Two small cranks in the breaker's mechanism each need a post that drives a neighbour and also holds the hook of a return spring. Use one post for both.

Distances are from the plane of the spring's hook, along the post:
- Charging crank: a pawl arm at 6.8 to 11.8 mm, with a slot 10.25 mm wide; the crank at 12.2 to 18.2 mm; a fixed plate at 20 mm.
- Control crank: the crank at 3.5 to 9.5 mm; a release link at 10.5 to 14.5 mm, with a 10.1 mm hole; a fixed plate at 19.5 mm.

Both cranks are 6 mm thick with a 10 mm hole, in which the post must sit fast. The pawl arm takes about 340 N. The link takes up to 1,980 N when someone pulls the lever against its stop with 300 N. Spring wire is up to 1.2 mm thick, and the hook pulls with up to about 46 N. Make 3,000 a year for a vented outdoor box.

The two places stack their parts in opposite order, so the post has one plain diameter that suits crank, arm and link alike. It is 10.03 mm: a press fit in the cranks' 10 mm holes, and free in the link's 10.1 mm hole and the arm's slot.

This part is 14 mm long and ends 5 mm short of the hook's plane. It fills the charging crank's whole thickness and 4.5 of the control crank's 6 mm. The plain end stays 0.5 mm clear of the nearer fixed plate.

Beyond it the post steps down to 6 mm, with a groove 2 mm wide and 2.4 mm across for the hook. A 1.5 mm head keeps the hook on. At 46 N the groove sees 46 N x 1 mm/1.36 mm³ = 34 MPa. The link bends the thick part with 1,980 N x 3 mm/99 mm³ = 60 MPa.

C45 bar, turned and zinc-plated, is strong enough without hardening.

The part in FreeCAD (millimetres):

```python
"""Crank post. z runs from its plain end to its head; the hook's plane lies at z = 19."""

import FreeCAD as App
import Part
from FreeCAD import Vector

PRESSED = 0.03
CRANK_POST = (10, 19)
POST_HEAD = 6
POST_GROOVE = (2.4, 2)

d, groove_at = CRANK_POST
neck, wide = POST_GROOVE
lead = 0.3

r = (d + PRESSED) / 2
shoulder = groove_at - 5
groove_bottom = groove_at - wide / 2
groove_top = groove_at + wide / 2
top = groove_top + 1.5

# The (r, z) outline, revolved about z
points = [
    (0, 0),
    (r - lead, 0),
    (r, lead),
    (r, shoulder),
    (POST_HEAD / 2, shoulder),
    (POST_HEAD / 2, groove_bottom),
    (neck / 2, groove_bottom),
    (neck / 2, groove_top),
    (POST_HEAD / 2, groove_top),
    (POST_HEAD / 2, top - lead),
    (POST_HEAD / 2 - lead, top),
    (0, top),
    (0, 0),
]
section = Part.Face(Part.makePolygon([Vector(x, 0, z) for x, z in points]))
post = section.revolve(Vector(0, 0, 0), Vector(0, 0, 1), 360)

result = post
Part.show(result)
```
